This part closes a swing-top wine bottle: pressed down by the thumbs, it turns on the glass collar and pulls the stopper's wire link toward the base. Take the middle of the pivot axis as datum, X along the axis and Z toward the mouth. The collar has a radius of 15.3 mm and two opposed blind sockets at X = ±15.3, 3 mm wide and 3 mm deep, centred at Z = -0.25 so that 2.4 mm tips on the pivot axis bear on their upper side. The link's 2.4 mm wire hooks cross at about X = ±21 and must swing freely there; shut, they lie at Y = +5.2, Z = -19.3, which is 15° past dead centre, and the link's legs stand outside X = ±23 near the hooks and ±22 at the height of the pivots. The part must then stop against the neck on the -Y side, where the glass has a radius of 13.4 mm at Z = -16.8. Each hook pulls up to 120 N and the thumbs push with up to 60 N. It gets wet with wine and washing water, and must go on to the finished glass and stay there without a separate fastener. 500,000 are needed a year.

The part must be pivot, crank and handle at once, and must spring into blind sockets. One length of 2.4 mm stainless spring steel 301, bent on a CNC wire former, does all of this without joints.

The tips reach 12.4 mm from the centre, 0.1 mm short of the socket floors. The wire must be spread to free them. The pull acts about 7 mm outside the tips' bearing: 120 × 7 / 1.36 mm³ = about 620 MPa from the pull alone, which leaves hard-drawn wire some margin for the thumbs.

Each arm runs into a coiled eye of about 3.5 mm centreline radius, which leaves some 4.5 mm for a 2.4 mm hook. Each quarter of the eye steps 0.4 mm inward and the bow's legs lean in, so the wire passes itself where arm and bow cross.

The bow joins both sides round the neck. Its 17 mm radius is larger than the glass, so only the middle touches. That fixes the stop at one place, and the sides stand off for the thumbs.

The part in FreeCAD (millimetres):

```python
"""Lever."""

import FreeCAD as App
import Part
from FreeCAD import Vector
from math import asin, atan2, cos, hypot, radians, sin, tan

BODY_R = 43.5
SHOULDER_Z = 190
SHOULDER_SLOPE = 25
THROAT_Z = 247
NECK_R = 12.8
NECK_Z = 281
COLLAR_R = 15.3
SOCKET_Z = 292.5
SOCKET_DEPTH = 3
WIRE = 2.4
PLAY = 0.1
CRANK = 20  # from the pivot axis to the link's hooks
PAST_CENTRE = 15  # where the bow lies on the neck
ELBOW_X = 19
ELBOW_R = 4
EYE_R = 3.5
EYE_X = 21.7  # where the arm enters the eye
EYE_STEP = 0.4  # each quarter of the eye lies so much further in, to pass the arm
BOW_R = 17  # wider than the neck: only its middle touches, and its sides stand off for the thumbs
THROAT_X = BODY_R - (THROAT_Z - SHOULDER_Z) * tan(radians(SHOULDER_SLOPE))
NECK_SLOPE = atan2(THROAT_X - NECK_R, NECK_Z - THROAT_Z)
HOOK_Y = CRANK * sin(radians(PAST_CENTRE))
HOOK_Z = SOCKET_Z - CRANK * cos(radians(PAST_CENTRE))
NEST = EYE_R - WIRE - PLAY  # the pull draws the hook into the corner between arm and bow
EYE_Y, EYE_Z = HOOK_Y + NEST, HOOK_Z - NEST
BOW_Z = EYE_Z + EYE_R
BOW_Y = NECK_R + (NECK_Z - BOW_Z) * tan(NECK_SLOPE) + WIRE / 2 / cos(NECK_SLOPE)  # the bow touches the neck


def mirrored(half):
    """The corners (x, y, z, bend radius) of a symmetric wire, from those of its right half."""
    return half + [(-x, y, z, r) for x, y, z, r in reversed(half) if x]


def lever_corners():
    """Tip, elbow, the three quarters of the eye, and the bow; the origin is the middle of the pivot axis."""
    low, high = EYE_Z - EYE_R - SOCKET_Z, BOW_Z - SOCKET_Z
    back, inner, coil_r = EYE_Y + EYE_R, EYE_X - 2 * EYE_STEP, EYE_R - PLAY
    arm_lean = atan2(EYE_Y, SOCKET_Z - EYE_Z) - asin(EYE_R / hypot(EYE_Y, SOCKET_Z - EYE_Z))
    bow_centre = BOW_R - BOW_Y
    leg_lean = atan2(inner, back - bow_centre) - asin(BOW_R / hypot(inner, back - bow_centre))
    return mirrored([
        (COLLAR_R - SOCKET_DEPTH + PLAY, 0, 0, 0),
        (ELBOW_X, 0, 0, ELBOW_R),
        (EYE_X, -low * tan(arm_lean), low, coil_r),
        (EYE_X - EYE_STEP, back, low, coil_r),
        (inner, back, high, coil_r),
        (0, bow_centre - BOW_R / sin(leg_lean), high, BOW_R),
    ])


def bent_path(corners):
    """The centre line of a wire: straight lines joined by an arc at each inner corner."""
    points = [Vector(*c[:3]) for c in corners]
    edges, start = [], points[0]
    for before, corner, after, (_, _, _, r) in zip(points, points[1:], points[2:], corners[1:]):
        u, v = (before - corner).normalize(), (after - corner).normalize()
        half_angle = u.getAngle(v) / 2
        setback = r / tan(half_angle)
        bend_start, bend_end = corner + u * setback, corner + v * setback
        bend_middle = corner + (u + v).normalize() * (r / sin(half_angle) - r)
        edges.append(Part.LineSegment(start, bend_start).toShape())
        edges.append(Part.Arc(bend_start, bend_middle, bend_end).toShape())
        start = bend_end
    edges.append(Part.LineSegment(start, points[-1]).toShape())
    return Part.Wire(edges)


corners = lever_corners()
path = bent_path(corners)

profile = Part.Wire(Part.Circle(Vector(*corners[0][:3]), Vector(1, 0, 0), WIRE / 2).toShape())
result = path.makePipeShell([profile], True, False)
Part.show(result)
```
